Everything in a robot's fixed head, about 1.5 kg, hangs on this part, which sits on a steel neck flange. From the head's middle, with y to the rear and z up, the flange's face is at z -45 mm with M5 threads at (±30, 14) and (0, -16), and leads rise at (0, 49) in a bundle up to 17 mm thick; the face's circuit board has its back at y -66.4, screws at x ±72, z 19 and -25, and a plug at (0, -11); each ear hangs on two M3 pillars at y ±31, z 14, which end at x ±125 and are 45 mm long, and has one lead; and the rear shell, its inside at y 106, takes M3 screws at x ±14, z 0. Rings inside the shells leave x ±82.5 free, and 200 are needed a year.

The head's parts face four ways, so I fold one sheet into a floor with four upright sides. Each side is a flat mounting face, and one laser-cut blank replaces a welded bracket. Aluminium 5052 in 2 mm bends without cracking and keeps weight low at the top of a tall robot.

The pillars' length puts the cheeks' outer faces at x ±80, which leaves 2.5 mm to the rings. They are 78 mm wide, to hold screws 62 mm apart. The front panel's face is at y -62.4, so 4 mm spacers keep the board's solder joints off the metal, and a window of 60 x 30 mm clears the plug. The rear tab, 44 mm wide, ends at y 86 and carries standoffs to the shell.

The ears' threads and the rear standoffs are clinched in, since nobody can hold a nut inside a closed head. Leads pass a 22 mm hole in the floor and a 12 mm hole in each cheek, sized for rubber grommets.

The part in build123d (millimetres):

```python
"""Head frame."""

import math
from build123d import *

WALL = 3
HEAD_Y = -14
HEAD_Z = 1437
FACE_Y = -81
WINDOW_Z = -3
EAR_Z = 14


def facing(point, way):
    return Location(Plane(point, z_dir=way))


def four(x, y, y0=0):
    return [(i * x, y0 + j * y) for i in (-1, 1) for j in (-1, 1)]


def two(x, y=0):
    return [(-x, y), (x, y)]


def between(x0, x1, y0, y1, z0, z1):
    """A block between two x, two y and two z."""
    return Solid.make_box(abs(x1 - x0), abs(y1 - y0), abs(z1 - z0), Plane((min(x0, x1), min(y0, y1), min(z0, z1))))


CLEAR = {3: 3.4, 4: 4.5, 5: 5.5, 6: 6.6, 8: 9}
STANDOFF_HOLE = 4.2
CLINCH = {3: (4.2, 6.3, 1.5), 4: (5.4, 7.9, 2), 6: (8.7, 11, 4)}  # self-clinching nuts: hole, body, height
BOARD_T = 1.6
SHEET = 2
FLANGE_T = 6
LOOM_HOLE = 22
HEAD_FLANGE_Z = 1386
HEAD_SCREWS, HEAD_LOOM_Y, EAR_HOLE = [(-30, 0), (30, 0), (0, -30)], 35, 12
FRAME_Z = HEAD_FLANGE_Z + FLANGE_T - HEAD_Z
FACE_STANDOFF, FACE_SPACER, FRAME_BACK, FRAME_SIDE, FRAME_TAB, FRAME_CHEEK = 10, (6, 3.2, 4), 86, 80, 44, 78  # spacer: outside, bore, height
FRAME_FRONT = FACE_Y + WALL + FACE_STANDOFF + BOARD_T + FACE_SPACER[2]
FACE_SCREWS = four(72, 22)
NAPE_SCREWS = two(14)
EAR_SCREWS = two(31)
EAR_LEAD = 12
FACE_PLUG = (0, -8)


def pierce(spots, d):
    """Round holes in the sketch that is being drawn."""
    with Locations(*spots):
        Circle(d / 2, mode=Mode.SUBTRACT)


def drill(places, d, depth):
    """Round holes in the part that is being built, so deep to both sides of each place."""
    with Locations(*places):
        Cylinder(d / 2, 2 * depth, mode=Mode.SUBTRACT)


def folded(corners, t, plane):
    """The section of a sheet whose middle runs through the corners; each bend has an inside radius of one thickness."""
    corners, sides = [Vector(c) for c in corners], []
    ways = [(b - a).normalized() for a, b in zip(corners, corners[1:])]
    for off in (t / 2, -t / 2):
        last, edges = corners[0] + Vector(-ways[0].Y, ways[0].X) * off, []
        for corner, a, b in zip(corners[1:], ways, ways[1:]):
            reach = 1.5 * t * math.tan(math.radians(a.get_angle(b)) / 2)
            start, end = corner - a * reach + Vector(-a.Y, a.X) * off, corner + b * reach + Vector(-b.Y, b.X) * off
            edges += [Edge.make_line(last, start), Edge.make_tangent_arc(start, a, end)]
            last = end
        sides.append([*edges, Edge.make_line(last, corners[-1] + Vector(-ways[-1].Y, ways[-1].X) * off)])
    ends = [Edge.make_line(sides[0][0] @ 0, sides[1][0] @ 0), Edge.make_line(sides[0][-1] @ 1, sides[1][-1] @ 1)]
    return plane * Face(Wire([*sides[0], *sides[1], *ends]))


def head_standoffs():
    """Where the face and the head's back are held, each place at the far face of the frame's sheet."""
    return [facing((x, FRAME_FRONT + SHEET, WINDOW_Z + z), (0, -1, 0)) for x, z in FACE_SCREWS], [facing((x, FRAME_BACK - SHEET, z), (0, 1, 0)) for x, z in NAPE_SCREWS]


z, half, knee = FRAME_Z + SHEET / 2, SHEET / 2, 2 * SHEET
with BuildPart() as frame:
    with BuildSketch(Plane.XY.offset(FRAME_Z)):
        side = [(FRAME_SIDE - knee, FRAME_FRONT + knee), (FRAME_SIDE - knee, FRAME_CHEEK / 2 + 4), (FRAME_TAB / 2, FRAME_BACK - 3 * knee), (FRAME_TAB / 2, FRAME_BACK - knee)]
        Polygon(*side, *[(-x, y) for x, y in side[::-1]], align=None)
        pierce([(x, y - HEAD_Y) for x, y in HEAD_SCREWS], CLEAR[5])
        pierce([(0, HEAD_LOOM_Y - HEAD_Y)], LOOM_HOLE)
    extrude(amount=SHEET)
    extrude(folded([(FRAME_FRONT + half, 30), (FRAME_FRONT + half, z), (FRAME_FRONT + 3 * knee, z)], SHEET, Plane.YZ), FRAME_SIDE - knee, both=True)
    add(between(-FRAME_SIDE, FRAME_SIDE, FRAME_FRONT, FRAME_FRONT + SHEET, FRAME_Z + 3 * knee, 30))
    extrude(folded([(FRAME_BACK - half, 10), (FRAME_BACK - half, z), (FRAME_BACK - 2 * knee, z)], SHEET, Plane.YZ), FRAME_TAB / 2, both=True)
    for way in (-1, 1):
        extrude(folded([(way * (FRAME_SIDE - half), EAR_Z + 10), (way * (FRAME_SIDE - half), z), (way * (FRAME_SIDE - 3 * knee), z)], SHEET, Plane.XZ), FRAME_CHEEK / 2, both=True)
    for places, hole in zip(head_standoffs(), (CLEAR[3], STANDOFF_HOLE)):
        drill(places, hole, SHEET)
    drill([facing((0, y, EAR_Z), (1, 0, 0)) for y, _ in EAR_SCREWS], CLINCH[3][0], FRAME_SIDE)
    drill([facing((0, 0, EAR_Z - EAR_LEAD), (1, 0, 0))], EAR_HOLE, FRAME_SIDE)
    with BuildSketch(Plane.XZ.offset(-FRAME_FRONT)):
        with Locations((FACE_PLUG[0], WINDOW_Z + FACE_PLUG[1])):
            RectangleRounded(60, 30, 8)
    extrude(amount=-SHEET, mode=Mode.SUBTRACT)

result = frame.part
```
